- Closes the middle of a relay's finger guard, carries the rating label and keeps a light pipe in place.
- Datum: the cover's centre on its seat, z outward.
- Seat on the guard: 44.2 × 31.3 mm, corner radius 5.
- Openings in the seat are 16.4 mm wide. Inside, two partitions face each other at y = ±12.7, and their free edges lie at z = −12.4.
- Light pipe: 4.9 × 1.9 mm at (15.8, −8.6), ending at z = 1.8. Its 6.5 × 3.5 mm collar lies just under the seat and must not escape.
- Label: 39.3 × 26.4 × 0.2 mm, to lie flush.
- Screwdriver wells 7.5 mm across, centred at y = 22.9 and −21.3, stay open.
- The guard is sometimes prised off with this cover on it; the cover must stay put.
- V-0 plastic, 100,000 a year.

A snap-on plate needs no screws, and moulding gives plate and hooks in one piece. Glass-filled V-0 nylon suits both. The plate is 44.2 × 30.8 mm, so it fits the seat and stays clear of the wells. Its 1.8 mm thickness brings the face level with the light pipe.

A recess 0.2 mm deep takes the label with 0.2 mm of play a side. The window is 5.2 × 2.2 mm, which passes the pipe but holds back its collar.

Two hooks, 16 mm wide and 1 mm thick, reach down to catch under the partitions with 0.2 mm of play. They bend 0.5 mm on the way in. Over 12.6 mm that strains the root by 1.5 × 1 × 0.5 / 12.6² = 0.5 %, which this nylon stands. The catch faces are flat, so lifting the guard does not release them. In the mould, a slide at each end frees the barb.

The model, in CadQuery:

```python
"""Front cover. Its seat lies at z = 31 here, so the brief's heights are 31 mm less; x and y are the brief's."""

from math import radians, tan
import cadquery as cq

WIDTH = 44.8
SEAT_Z = 31
FRONT_Z = 32.8
DRAFT = 0.5
PLAY = 0.2
LEAN = tan(radians(DRAFT))
BAY_L = 25.4
PARTITION_Z = 18.6
COVER_W = 44.2
COVER_L = 30.8
COVER_R = 5
COVER_EDGE = 0.7
LEGEND_W, LEGEND_L, LEGEND_R, LEGEND_T = 39.3, 26.4, 2.6, 0.2
WINDOW_W, WINDOW_L, WINDOW_RIM, WINDOW_AT = 4.9, 1.9, 0.3, (15.8, -8.6)  # from the cover's middle
COVER_HOOK_W, COVER_HOOK_T, COVER_BARB, COVER_CATCH_Z = 16, 1, 0.6, PARTITION_Z - PLAY


def level(z):
    return cq.Workplane("XY", origin=(0, 0, z))


def rounded(width, length, radius):
    return cq.Sketch().rect(width, length).vertices().fillet(radius)


def hook(span, catch_z, width, thick, barb, ramp=0):
    """A snap arm at the +x side of an opening, with a 1:2 lead-in; a barb with a ramp lets go when pulled."""
    x, crest_z = (span - PLAY) / 2, catch_z - ramp
    tip_z = crest_z - 0.3 - 2 * (barb + 0.1)
    lean = (SEAT_Z - tip_z) * LEAN
    arm = (
        cq.Workplane("XZ")
        .polyline([(x - lean, SEAT_Z), (x - thick - lean, SEAT_Z), (x - thick, tip_z), (x - 0.1, tip_z),
                   (x + barb, crest_z - 0.3), (x + barb, crest_z), (x, catch_z)])
        .close()
        .extrude(width, both=True)
    )
    drafted = (
        level(SEAT_Z)
        .rect(WIDTH, width)
        .workplane(offset=tip_z - SEAT_Z)
        .rect(WIDTH - 2 * lean, width - 2 * lean)
        .loft()
    )
    return arm.intersect(drafted)


cover = (
    level(SEAT_Z)
    .placeSketch(rounded(COVER_W, COVER_L, COVER_R))
    .extrude(FRONT_Z - SEAT_Z, taper=2)
    .faces(">Z")
    .edges()
    .fillet(COVER_EDGE)
)
legend = (
    level(FRONT_Z)
    .placeSketch(rounded(LEGEND_W + 2 * PLAY, LEGEND_L + 2 * PLAY, LEGEND_R))
    .extrude(-LEGEND_T)
)
window = (
    level(SEAT_Z)
    .pushPoints([WINDOW_AT])
    .slot2D(WINDOW_W + WINDOW_RIM, WINDOW_L + WINDOW_RIM)
    .extrude(FRONT_Z - SEAT_Z)
)
cover = cover.cut(legend).cut(window)

# Two hooks, whose roots locate it in the guard
arm = hook(BAY_L, COVER_CATCH_Z, COVER_HOOK_W, COVER_HOOK_T, COVER_BARB)
for angle in (90, -90):
    cover = cover.union(arm.rotate((0, 0, 0), (0, 0, 1), angle))

result = cover
```
